A hose-towing robot has its tow eye on the outside of a sloping rear wall of 4 mm steel, and this part inside the wall must lead the pull into the hull's two side walls, whose inner faces are 400 mm apart. Measured from the middle of the wall, the eye's two M10 × 25 screws sit 30 mm to either side; they pass through the eye's 10 mm foot and the wall before they reach this part. The hoses pull straight back with up to 2.2 kN, the flat of the wall is about 190 mm high, the inside of the hull may get damp, and 120 are needed a year.

The pull has to travel from two screws near the middle to walls 200 mm away on each side, so the part is a beam. I make it a 400 × 60 × 10 mm strip of S235, laser-cut to length so that it meets both side walls and can be welded to them and to the rear wall.

Each screw brings 1.1 kN. If the ends only rested on the side walls, the moment would be 1.1 kN × 170 mm = 187 N m. Across a tapped hole 50 mm of width remain, which gives 224 MPa, just under the 235 MPa yield. Fully held ends would bring the peak down to about 108 MPa, and the wall welded against the strip helps further.

The M10 threads go right through. The screws have 11 mm left after foot and wall, so they fill all 10 mm of thread and no separate nuts are needed inside the hull.

The model, in CadQuery:

```python
"""Tow bar."""

import cadquery as cq

HULL_Y = 205
SIDE_T = 5
INNER_Y = HULL_Y - SIDE_T
TOW_BOLT, TOW_BAR_T = 30, 10


def make_tow_bar():  # leads the hoses' drag into the hull's sides
    return (
        cq.Workplane("XY")
        .rect(2 * INNER_Y, 60)
        .extrude(-TOW_BAR_T)
        .pushPoints([(-TOW_BOLT, 0), (TOW_BOLT, 0)])
        .circle(10 / 2)
        .cutThruAll()
    )


result = make_tow_bar()
```
